This is the removable hatch of a waterproof drone. Sizes are from the hatch's centre and the lid's sealing plane. Sponge round the opening pushes up with at most 520 N. Four M4 inserts lie on x and y at radius 65, their tops at z = -4, at the foot of holes 7.1 mm wide; winged screws with 11 mm collars and 6 x 1.5 mm O-rings are turned by fingers and must stay with the lid. The opening is 114 mm wide along x and y, 118 mm diagonally, in an octagonal recess 142.6 mm across, with a key notch 3 mm wide at 225 degrees. The battery's ends reach x = ±55 at z = -3.5, and lie between y = -27 and y = 31. The lid carries a 35 mm compass board, at least 30 mm up, with screws at (-14.2, 0) and (13.7, -3.7), a 30 x 8 mm foil aerial, a cable clip, and a 29 mm vent membrane under a cap with four 2 mm pins at radius 16. Sun, salt water, 1 m immersion; 3,000 a year.

Polycarbonate is tough, passes radio and moulds all these details in one piece, with the parting on the sealing face. It must be a UV-stabilised grade, since plain polycarbonate yellows and turns brittle in the sun.

An octagonal roof with 2.5 mm walls rises to a turret about 44 mm wide, which holds the compass board at 34 mm. The turret's top has a 23 mm opening with a cross of 1.5 mm ribs behind the membrane.

Four stops, 6.6 mm across, reach down 4 mm to the inserts and fix how far the sponge is pressed. Above each, a lip 1.5 mm thick is tapped M4 to keep the screw captive, and a groove 1.2 mm deep squeezes its O-ring by a fifth. Scoops 19 mm wide at the foot make room for fingers.

A skirt 8 mm deep stiffens the rim and centres the lid with 0.4 mm of play. Over the battery's ends it is cut to 3 mm, because a full skirt would leave the pack no clearance. A key on the skirt allows one position only, since the compass must face forward.

The rim still bends between the screws; how far is to be tested.

CAD program (build123d, mm):

```python
"""Lid. z = 0 is its sealing plane; only LEDGE, LID_Z and LOCK_SEAT count from the hull's seam, 42 below it."""

import math
from functools import cache
from build123d import *

ARMS = (225, 315, 45, 135)  # the two front arms, then the two rear ones
DRAFT = 1
RING_CORD = 1.5
RING_DEEP = 1.2
PILOT, SMALL_PILOT = 2.3, 1.75  # for thread-forming screws 2.9 and 2.2
LID_AF, LID_CORNER, LID_WALL = 142, 16, 2.5
OPENING_AF, OPENING_W, OPENING_CORNER = 118, 114, 8  # toward the arms, and at the screws, where the ledge is wider
LEDGE = 39  # seat of the hatch gasket, which is stuck to it
GASKET_SQUEEZED = 3
LID_Z = LEDGE + GASKET_SQUEEZED
LID_FLANGE, LID_STOP_D, LID_STOP_LEAD = 3, 6.6, 0.3
SKIRT_T, SKIRT_DEEP, SKIRT_PLAY, SKIRT_LEAD = 1.6, 8, 0.4, 0.6  # stiffens the lid between its screws, and centres it before its stops reach the gasket
SKIRT_NOTCH, SKIRT_SHORT = 66, 3  # how wide it is cut back over the battery's ends, and what is left there
SCOOP_D, SCOOP_LEAN = 19, 35  # room for the fingers round each screw
FIELD, FIELD_DEEP = ((29, 7.5), (62, 18.5)), 0.3  # the roof's four sunk fields: (distance from the middle, half their width)
LOCK_R = 65  # hatch screws from the middle
TURRET_D, TURRET_FOOT, TURRET_TOP = 44, 19.5, 46  # heights above the lid's underside
VENT_D = 23
VENT_SPOKE = 1.5
VENT_POST_R = 16
VENT_POST_D = 2
KEY_R, KEY_W, KEY_T = 60, 2, 4.6  # the lid's key, on the skirt's flat at 225 degrees: turned wrongly, lid and compass stand too high for the screws
LOCK_LIP = 1.5  # a tapped lip in the lid keeps each screw captive by its neck
LOCK_RING_D = 6  # an O-ring in a groove of the lid seals each collar, so that no water runs down the screw
LOCK_SEAT = LEDGE - 1  # the inserts lie so low that a screw's thread has left them 0.5 before it meets that lip
LID_POST = (0, -36, 4)
CLIP_POST_D = 5.8
BATTERY_Y = 2
GPS_Z = 34
GPS_HOLES = ((-14.2, 0), (13.7, 3.7))
UP = (Align.CENTER, Align.CENTER, Align.MIN)
CUT = Mode.SUBTRACT


def sin(degrees):
    return math.sin(math.radians(degrees))


def cos(degrees):
    return math.cos(math.radians(degrees))


def tan(degrees):
    return math.tan(math.radians(degrees))


def ring_of(radius, count, start=0):
    return [(radius * cos(start + 360 * k / count), radius * sin(start + 360 * k / count)) for k in range(count)]


def post(d, z0, z1, draft=0.0, mode=Mode.ADD):
    """A boss, pin or hole of diameter d at z0, which widens by the draft on its way to z1."""
    far = d / 2 + abs(z1 - z0) * tan(draft)
    with Locations((0, 0, min(z0, z1))):
        if draft:
            Cone(*((d / 2, far) if z1 > z0 else (far, d / 2)), abs(z1 - z0), align=UP, mode=mode)
        else:
            Cylinder(d / 2, abs(z1 - z0), align=UP, mode=mode)


def turned(*outline, rounds=()):
    """A solid of revolution about z through the points (radius, z); rounds: (a point's index, radius)."""
    with BuildPart() as body:
        with BuildSketch(Plane.XZ) as profile:
            Polygon(*outline, align=None)
            for k, radius in rounds:
                fillet(profile.vertices().sort_by_distance((*outline[k], 0))[0], radius)
        revolve(axis=Axis.Z)
    return body.part


def octagon(flats, corner):
    with BuildSketch() as outline:
        RegularPolygon(flats / 2, 8, major_radius=False, rotation=22.5)
        fillet(outline.vertices(), corner)
    return outline.sketch


def hatch_opening(more=0.0):
    with BuildSketch() as outline:
        Rectangle(OPENING_W + 2 * more, OPENING_W + 2 * more)
        Rectangle(OPENING_AF + 2 * more, OPENING_AF + 2 * more, rotation=45, mode=Mode.INTERSECT)
        fillet(outline.vertices(), OPENING_CORNER + more)
    return outline.sketch


def lid_key(play=0.0):
    """The key under the lid, or with play its notch in the hatch's ledge; z = 0 is the lid's underside."""
    with BuildPart() as key:
        with BuildSketch(Plane.XY.offset(SKIRT_LEAD - SKIRT_DEEP).rotated((0, 0, ARMS[0]))):
            with Locations((KEY_R - 4 * play, 0)):
                RectangleRounded(KEY_T + 10 * play, KEY_W + 2 * play, 0.8)
        extrude(amount=SKIRT_DEEP + LID_FLANGE + 1, taper=-0.6)
    return key.part


def roof_line(inset=0):
    """The foot and the top of the roof's slope, each as (width across the flats, height); with an inset, of its inside."""
    drop = inset * 1.06
    return (LID_AF - 7 - 3 * bool(inset), LID_FLANGE - drop + 0.55 * bool(inset)), (TURRET_D - 13, TURRET_FOOT + 2.5 - drop)


def lid_roof(inset=0):
    """The eight-sided roof with its turret, less the four scoops for the screws; with an inset, the room under it."""
    r = TURRET_D / 2 - inset
    with BuildPart() as roof:
        for (flats, z), corner in zip(roof_line(inset), (LID_CORNER - 3, 8)):
            with BuildSketch(Plane.XY.offset(z)):
                add(octagon(flats, corner))
        loft(ruled=True)
        if inset:
            extrude(roof.faces().sort_by(Axis.Z)[0], amount=2, taper=-DRAFT)
        add(turned((0, 12), (r + 0.2, 12), (r - 1, TURRET_TOP - inset), (0, TURRET_TOP - inset), rounds=((2, 3.5 - inset),)))
        with Locations(*ring_of(LOCK_R, 4)):
            low = -2 if inset else LID_FLANGE  # the scoop's wall is as thick as the roof
            post(SCOOP_D + 2 * inset / cos(SCOOP_LEAN) - 2 * (LID_FLANGE - low) * tan(SCOOP_LEAN), low, TURRET_FOOT, SCOOP_LEAN, CUT)
    return roof.part


def roof_at(r, inset=0):
    """The place on the roof's slope toward +x, so far from the middle, with its z square to the slope; and that slope."""
    (foot, low), (top, high) = roof_line(inset)
    slope = math.degrees(math.atan2(high - low, (foot - top) / 2))
    return Pos(r, 0, low + (foot / 2 - r) * tan(slope)) * Rot(0, slope, 0), slope


def roof_field():
    (near, narrow), (far, wide) = FIELD
    place, slope = roof_at(near)
    with BuildPart() as field:
        with BuildSketch(Plane(place).offset(-FIELD_DEEP)) as outline:
            Polygon((0, -narrow), ((far - near) / cos(slope), -wide), ((far - near) / cos(slope), wide), (0, narrow), align=None)
            fillet(outline.vertices(), 4)
        extrude(amount=2 * FIELD_DEEP, taper=-40)
    return field.part


@cache
def lid_skirt():
    """A ring that hangs from the roof into the opening."""
    with BuildPart() as skirt:
        with BuildSketch(Plane.XY.offset(-SKIRT_DEEP)):
            add(hatch_opening(-SKIRT_PLAY))
        extrude(amount=SKIRT_DEEP + TURRET_FOOT, taper=-0.6)
        chamfer(skirt.faces().sort_by(Axis.Z)[0].edges(), SKIRT_LEAD - 0.1)
        with BuildSketch(Plane.XY.offset(-SKIRT_DEEP)):
            add(hatch_opening(-SKIRT_PLAY - SKIRT_T))
        extrude(amount=SKIRT_DEEP + TURRET_FOOT, taper=0.6, mode=CUT)
        with BuildSketch(Plane.YZ):
            with Locations((BATTERY_Y, -SKIRT_SHORT)):
                Trapezoid(SKIRT_NOTCH + 2 * SKIRT_DEEP, SKIRT_DEEP, 45, align=(Align.CENTER, Align.MAX))
        extrude(amount=LID_AF, both=True, mode=CUT)
    return skirt.part


@cache
def lid_skin():
    with BuildPart() as skin:
        extrude(octagon(LID_AF, LID_CORNER), amount=LID_FLANGE, taper=2)
        add(lid_roof())
        with Locations(*ring_of(LOCK_R, 4)):
            stop, tip = LID_STOP_D / 2, LOCK_SEAT - LID_Z  # bears on the insert, and so sets the gasket's squeeze
            add(turned((0, 0), (stop, 0), (stop - 0.05, tip + 2 * LID_STOP_LEAD), (stop - LID_STOP_LEAD, tip), (0, tip)))
        with BuildSketch(Plane.XY.offset(LID_FLANGE - RING_DEEP)):
            with Locations(*ring_of(LOCK_R, 4)):
                Circle(LOCK_RING_D / 2 + RING_CORD + 0.4)
                Circle(LOCK_RING_D / 2, mode=CUT)
        extrude(amount=RING_DEEP, mode=CUT)
        with PolarLocations(0, 4, 45):
            add(roof_field(), mode=CUT)
        add(lid_skirt().split(Plane.XY.offset(1), Keep.BOTTOM))
        add(lid_key())
        with BuildSketch(Plane.XY.offset(TURRET_TOP)) as vent:
            Circle(VENT_D / 2)
            for turn in (0, 90):
                Rectangle(VENT_D + 1, VENT_SPOKE, rotation=turn, mode=CUT)
            fillet(vent.vertices(), 1)
        extrude(amount=-LID_WALL - 0.3, mode=CUT)
        with Locations(*ring_of(VENT_POST_R, 4, 45)):
            post(VENT_POST_D + 0.1, TURRET_TOP, TURRET_TOP - 1, mode=CUT)
    return skin.part


@cache
def lid_room():
    with BuildPart() as room:
        add(lid_roof(LID_WALL))
        add([lid_skirt(), lid_key()], mode=CUT)
        with Locations(LID_POST):
            post(CLIP_POST_D, 0, TURRET_FOOT, DRAFT, CUT)
            post(PILOT + 0.15, 0, 7.8)
        with Locations(*ring_of(LOCK_R, 4)):
            post(4.3, LOCK_SEAT - LID_Z, LID_FLANGE - LOCK_LIP)
        with Locations(*((x, -y) for x, y in GPS_HOLES)):  # the board hangs face down
            post(4.4, GPS_Z, TURRET_TOP, DRAFT, CUT)
            post(SMALL_PILOT + 0.1, GPS_Z, GPS_Z + 7)
    return room.part


with BuildPart() as lid:
    add(lid_skin())
    add(lid_room(), mode=CUT)
    with Locations(*ring_of(LOCK_R, 4)):
        post(4, LID_FLANGE - LOCK_LIP, LID_FLANGE, mode=CUT)  # M4

result = lid.part
```
